- Should read as two stacked wheels in a wall clock's moving display, though only the rear one works.
- Datum: top of an 8 mm post, on which it turns about a 5.8 mm pin. The pin's 12 mm head begins 6.4 mm above the post.
- One place: a 32-tooth driving wheel at 48 mm between axes. The other: a 44-tooth gear at 54 mm and a 64-tooth gear at 64 mm.
- Those gears are module 1, 20 degrees, 3 mm wide from the datum up, thinned for 0.5 mm of backlash per pair. Their tips come within 31 mm of this gear's axis.
- Turns at 3.5 rpm with up to 0.05 N on a tooth. Friction on the pin must stay low, since the motor gives only 0.7 mN m.
- Indoors; two per clock, 40,000 a year.

I make both wheels as one ABS moulding, since a second piece would only add gluing. The working wheel has 64 teeth, which suits all three centre distances, and is 3 mm wide.

The front wheel has 52 teeth over the next 3 mm. Its tips reach 27 mm, 4 mm inside the nearest neighbour's teeth, so it touches nothing. A raised ring on its face adds 1 mm.

Solid, the middle would be 6 mm thick, heavy and prone to sink marks. I core it from behind to a 23 mm radius and 4 mm deep, leaving a 2 mm web and a hub. Six 11 mm holes on a 16 mm radius lighten it further, to about 9 g.

The hub is 6 mm long, so the gear has 0.4 mm of float under the head. The 6 mm bore gives 0.2 mm of play. The gear is painted with its bore masked.

The part in FreeCAD (millimetres):

```python
"""Double gear."""

from math import acos, cos, degrees, pi, radians, sin, tan

import FreeCAD as App
import Part
from FreeCAD import Vector

MODULE, BACKLASH, PRESSURE_ANGLE = 1, 0.5, 20  # paint takes 0.16 of the backlash
WALL = 2
FACE_W = 3
HUB_D = 10
HUB_L = 6
RING_H = 1
LARGE = 64
UPPER = 52
HOLES = 6  # in each gear; their diameter and the radius they stand on:
DOUBLE_HOLES = (11, 16)
DOUBLE_RING = (24.2, 22)
DOUBLE_CORE_R = 23
PIN_BORE = 6


def polar(r, angle):
    return Vector(r * cos(radians(angle)), r * sin(radians(angle)), 0)


def involute_gear(module, teeth, backlash):
    """Spur gear outline with a tooth on +x."""
    pitch_r, pressure = module * teeth / 2, radians(PRESSURE_ANGLE)
    base_r, root_r, tip_r = pitch_r * cos(pressure), pitch_r - 1.25 * module, pitch_r + module

    def half(r):
        roll = acos(min(1, base_r / r))
        return degrees((pi * module - backlash) / 4 / pitch_r + tan(pressure) - pressure - tan(roll) + roll)

    outline = []
    for tooth in range(teeth):
        angle = 360 / teeth * tooth
        next_angle = 360 / teeth * ((tooth + 1) % teeth)
        start, end = polar(root_r, angle - half(root_r)), polar(root_r, angle + half(root_r))
        tip_start, tip_end = polar(tip_r, angle - half(tip_r)), polar(tip_r, angle + half(tip_r))
        outline += [
            Part.Arc(start, polar(pitch_r, angle - half(pitch_r)), tip_start).toShape(),
            Part.LineSegment(tip_start, tip_end).toShape(),
            Part.Arc(tip_end, polar(pitch_r, angle + half(pitch_r)), end).toShape(),
            Part.LineSegment(end, polar(root_r, next_angle - half(root_r))).toShape(),
        ]
    return Part.Face(Part.Wire(outline))


def bead(outer_r, inner_r, level, height):
    """Raised ring with sloping sides."""
    base = Vector(0, 0, level)
    return Part.makeCone(outer_r, outer_r - 0.2, height, base).cut(
        Part.makeCone(inner_r, inner_r + 0.2, height, base)
    )


# cored from behind
core = Part.makeCone(DOUBLE_CORE_R, DOUBLE_CORE_R - 0.2, HUB_L - WALL).cut(
    Part.makeCone(HUB_D / 2 - 0.4, HUB_D / 2 - 0.3, HUB_L - WALL)
)

holes = [
    Part.makeCylinder(DOUBLE_HOLES[0] / 2, HUB_L, polar(DOUBLE_HOLES[1], 360 / HOLES * i))
    for i in range(HOLES)
]
holes.append(Part.makeCylinder(PIN_BORE / 2, HUB_L))

lower = involute_gear(MODULE, LARGE, BACKLASH).extrude(Vector(0, 0, FACE_W))
upper = involute_gear(MODULE, UPPER, BACKLASH).extrude(Vector(0, 0, FACE_W))
upper.translate(Vector(0, 0, FACE_W))

gear = lower.fuse(upper).fuse(bead(*DOUBLE_RING, HUB_L, RING_H))
gear = gear.cut(core).cut(holes).removeSplitter()

result = gear
Part.show(result)
```
